A drone's top hatch needs a ledge to close on, fixed inside the fuselage shell around the opening. Datum: y aft from the nose tip, x from the centre line.

- Hatch outline, half width at y: 0 at 237, 140 at 296, 167 at 430, 155 at 650, 149 at 752, 0 at 783. The shell's opening is 0.6 mm larger all round.
- The shell is 2 mm ASA, curved both ways. Its inner face crowns about 153 mm above the parting plane at y 300, 180 at y 560 and 161 at y 700.
- A foam gasket 6 mm wide and 1.5 mm thick lies on the ledge, 2 to 8 mm inside the hatch outline. The hatch's underside, 0.8 mm above the shell's inner face, should squeeze it to 1 mm.
- Ten hatch catches hook under the ledge's inner edge. Gasket and suction lift the hatch with about 50 N in all.
- Keep 250 mm of clear width from y 340 to 720 for loading.
- Rain and sun; 100 a year.

The ledge must follow a doubly curved shell closely, or the gasket leaks. I form it from ASA sheet to the shell's own inner surface, 0.2 mm lower for the glue, and then trim the outside and the opening. The same plastic as the shell also grows with it in the sun.

That 0.2 mm sets the gasket's room: 0.8 + 0.2 = 1.0 mm, as asked.

The ring reaches 8 mm outside the hatch outline. The shell's opening takes 0.6 of that, which leaves 7.4 mm of glued width. It reaches 11 mm inside, so 3 mm stay free beyond the gasket and the catches have an edge to hook under.

The sheet is 1.2 mm thick. The 50 N is spread over ten catches, and the glued outer band and the curvature stiffen the ring. At y 650 the opening is still 2 x (155 - 11) = 288 mm wide.

The part in CadQuery (millimetres):

```python
"""Hatch rim. The ledge that the hatch lies on, bonded under the opening"""

import math
import cadquery as cq

SKIN = 1.2
BOND = 0.2
BODY = ((40, 36, 26, 44), (120, 85, 77, 77), (200, 127, 117, 97), (300, 166, 152, 115), (420, 195, 175, 129), (560, 208, 177, 137), (700, 191, 159, 131),
        (850, 145, 130, 111), (1000, 96, 101, 85), (1150, 67, 76, 59), (1350, 45, 50, 37), (1550, 31, 35, 24), (1730, 22, 23, 16))
FULLNESS = 2.1  # of the sections; 2 is an ellipse
TAIL_ROUND = 1730
TAIL_END = 1754
BLEND = ((0, 335, 854, 122, 104), (150, 365, 835, 97, 83), (250, 394, 816, 65, 59), (340, 424, 791, 42, 35), (420, 447, 779, 30.5, 17.5), (500, 462, 776, 25.2, 9.2), (560, 463, 776, 25.2, 9.2))
FILLET = 90  # how widely root and fuselage melt into each other
HATCH = ((0, 237), (38, 237), (72, 241), (98, 250), (120, 268), (140, 296), (156, 334), (165, 380), (167, 430), (164, 495), (159, 570), (155, 650), (152, 715), (149, 752),
         (143, 772), (130, 781), (105, 784), (55, 783), (0, 783))
RIM_OUT, RIM_IN = 8, 11


def curve(rows):
    """A natural cubic spline through the rows: gives their other columns at any value of the first."""
    xs, steps = [r[0] for r in rows], [b[0] - a[0] for a, b in zip(rows, rows[1:])]
    columns = []
    for ys in list(zip(*rows))[1:]:
        bends = [0.0] * len(rows)
        for _ in range(40):
            for k in range(1, len(rows) - 1):
                kink = (ys[k + 1] - ys[k]) / steps[k] - (ys[k] - ys[k - 1]) / steps[k - 1]
                bends[k] = (6 * kink - steps[k - 1] * bends[k - 1] - steps[k] * bends[k + 1]) / (2 * (steps[k - 1] + steps[k]))
        columns.append((ys, bends))

    def at(x):
        k = min(max(sum(start <= x for start in xs) - 1, 0), len(steps) - 1)
        b = (x - xs[k]) / steps[k]
        a = 1 - b
        return [a * ys[k] + b * ys[k + 1] + ((a**3 - a) * m[k] + (b**3 - b) * m[k + 1]) * steps[k] ** 2 / 6 for ys, m in columns]
    return at


body_row = curve(BODY)
blend_row = curve(tuple((-x, *rest) for x, *rest in BLEND[:0:-1]) + BLEND)


def spaced(a, b, steps):
    return [a + (b - a) * k / steps for k in range(steps + 1)]


def aerofoil(y, leading, trailing):
    u = (y - leading) / (trailing - leading)
    return 6.6 * u * (1 - u) * (abs(1 - u) + 0.02)


def fuselage_form(x, y, side):
    half, height, depth = body_row(min(max(y, BODY[0][0]), TAIL_END + 10))
    ends = (max(y - TAIL_ROUND, 0) / (TAIL_END - TAIL_ROUND)) ** 2 + (max(90 - y, 0) / 40) ** 2
    hull = height**2 * (1 - abs(x / half) ** FULLNESS - ends)
    leading, trailing, up, down = blend_row(x)
    root = up**2 * aerofoil(y, leading, trailing)
    square = max(hull, root) + FILLET**2 * math.log1p(math.exp(-abs(hull - root) / FILLET**2))
    share = math.exp((hull - square) / FILLET**2)
    return square if side > 0 else square * (share * depth / height + (1 - share) * down / up) ** 2


def height(form, x, y, side):
    return side * math.sqrt(max(form(x, y, side), 0))


def normal(form, x, y, side):
    return cq.Vector(form(x - 0.01, y, side) - form(x + 0.01, y, side), form(x, y - 0.01, side) - form(x, y + 0.01, side), 0.04 * height(form, x, y, side)).normalized()


def skin_point(form, x, y, side, out):
    return cq.Vector(x, y, height(form, x, y, side)) + normal(form, x, y, side) * out


def slab(outer, inner):
    """The solid between two surfaces."""
    rims = [cq.Face.makeRuledSurface(a, b) for a, b in zip(outer.Edges(), inner.Edges())]
    return cq.Solid.makeSolid(cq.Shell.makeShell([outer, inner, *rims]))


def hatch_surface(form, out):
    grid = [[skin_point(form, x, y, 1, out) for y in spaced(222 + 125 * (x / 179) ** 4, 800, 30)] for x in spaced(-179, 179, 90)]
    return cq.Face.makeSplineApprox(grid, tol=0.05, minDeg=3, maxDeg=3)


def hatch_outline(out):
    points = [cq.Vector(x, y, 0) for x, y in HATCH] + [cq.Vector(-x, y, 0) for x, y in HATCH[-2:0:-1]]
    line = cq.Edge.makeSpline(points, periodic=True)
    edges = []
    for k in range(16):
        ts = [t % 1 for t in spaced(k / 16, (k + 1) / 16, 8)]
        tangents = [line.tangentAt(t) for t in ts]
        stretch = [line.positionAt(t) + tangent.cross(cq.Vector(0, 0, 1)) * out for t, tangent in zip(ts, tangents)]
        edges.append(cq.Edge.makeSpline(stretch, tangents=[tangents[0], tangents[-1]]))
    return cq.Wire.assembleEdges(edges)


skin = slab(hatch_surface(fuselage_form, -BOND), hatch_surface(fuselage_form, -BOND - SKIN))

result = (
    cq.Workplane("XY")
    .add([hatch_outline(RIM_OUT), hatch_outline(-RIM_IN)])
    .toPending()
    .extrude(250)
    .intersect(cq.Workplane(obj=skin))
)
```
